- One full turn of a left-handed auger screw that pushes feed along a trough and carries cutting knives.
- Datum: the auger's axis, with angles from the start of the turn.
- It is welded to a tube of 219 mm outside diameter. The pitch is 325 mm, and four turns follow end to end.
- The trough's radius is 270 mm. The knives reach beyond the flight.
- Three knives sit at 60°, 180° and 300°. Each is flat, 5 mm thick and about 155 mm long, with two M10 bolts 70 mm apart about a radius of 208 mm.
- Axial push in a jam: about 12 kN a turn.
- 96 a year.

A flat knife bolted to a helix would rock and bend, so the flight cannot be a plain screw surface. I make it from a slit ring of S235, soft enough to press easily, and form one turn with three flats in it. Each flat spans 48° about a knife's middle, or 169 mm at the bolts' radius, so the knife lies flat as far as the flight's rim. Between flats the surface runs back into the helix.

The flat ring must be cut larger than the finished turn, because it draws in as it is pulled out to the pitch. The turn's edges are about 762 and 1512 mm long and 125 mm apart, so the ring's inner radius is 125 × 762 / (1512 − 762) = 127 mm. That makes it about 255 mm in the bore and 505 mm outside, with about 17° cut away at the slit. The flats change the edges' lengths a little, so press one and correct the ring before cutting the rest.

The finished turn is 10 mm thick and 470 mm outside. Its bore is 219.3 mm, to slip over the tube. With 12 kN acting halfway up its depth, the bending at the root is 12 000 × 63 / 762 mm of weld = 990 N mm per mm, or about 60 N/mm².

Each flat has two slots, 24 × 11 mm, instead of round holes, so a knife can shift and be set. The turn stops 0.2° short at each end, which leaves a fine gap for the butt weld to the next one.

The part in CadQuery (millimetres):

```python
"""Left hand flight."""

from math import cos, hypot, pi, radians, sin
import cadquery as cq

TUBE_D = 219
PITCH = 325
FLIGHT_R = 235
FLIGHT_T = 10
FLIGHT_BORE_R, FLIGHT_GAP = TUBE_D / 2 + 0.15, 0.2
SEATS, LAND, SEAT_R = (60, 180, 300), 24, 208  # flat lands pressed into the flight carry the knives
KNIFE_BOLTS = 70
KNIFE_SLOT = (24, 11)
SIDES = (1, -1)


def sind(angle):
    return sin(radians(angle))


def cosd(angle):
    return cos(radians(angle))


LEAD = PITCH / (2 * pi)
FLIGHT_RISE = FLIGHT_T / 2 * hypot(1, LEAD / SEAT_R)
FLIGHT_STATIONS = [FLIGHT_GAP, *[seat + hand * LAND for seat in SEATS for hand in (-1, 1)], 360 - FLIGHT_GAP]
FLIGHT_SECTORS = [[a + (b - a) * k / 6 for k in range(7)] for a, b in zip(FLIGHT_STATIONS, FLIGHT_STATIONS[1:])]


def flight_height(radius, angle):
    """The flight's middle surface: a helix that runs into a plane at each knife."""
    half = 180 / len(SEATS)
    off = min((angle - seat for seat in SEATS), key=abs)
    flat = max(-LAND, min(LAND, off))
    return LEAD * (radians(angle) + (radius / SEAT_R * sind(flat) - radians(flat)) * min(1, (half - abs(off)) / (half - LAND)))


def flight_section(angle):
    corners = [(FLIGHT_BORE_R, -1), (FLIGHT_R, -1), (FLIGHT_R, 1), (FLIGHT_BORE_R, 1)]
    points = [
        cq.Vector(r * cosd(angle), r * sind(angle), flight_height(r, angle) + face * FLIGHT_RISE)
        for r, face in corners
    ]
    return cq.Wire.makePolygon(points, close=True)


FLIGHT_SLOTS = [(SEAT_R, hand * KNIFE_BOLTS / 2 / hypot(1, LEAD / SEAT_R)) for hand in SIDES]


def make_right_hand_flight():
    flight = cq.Workplane("XY")
    for sector in FLIGHT_SECTORS:
        loft = cq.Solid.makeLoft([flight_section(angle) for angle in sector])
        flight = flight.union(cq.Workplane(obj=loft))
    for seat in SEATS:
        slots = (
            cq.Workplane("XY")
            .transformed(rotate=(0, 0, seat))
            .pushPoints(FLIGHT_SLOTS)
            .slot2D(*KNIFE_SLOT, 90)
            .extrude(PITCH)
        )
        flight = flight.cut(slots)
    return flight


result = make_right_hand_flight().mirror("XZ")
```
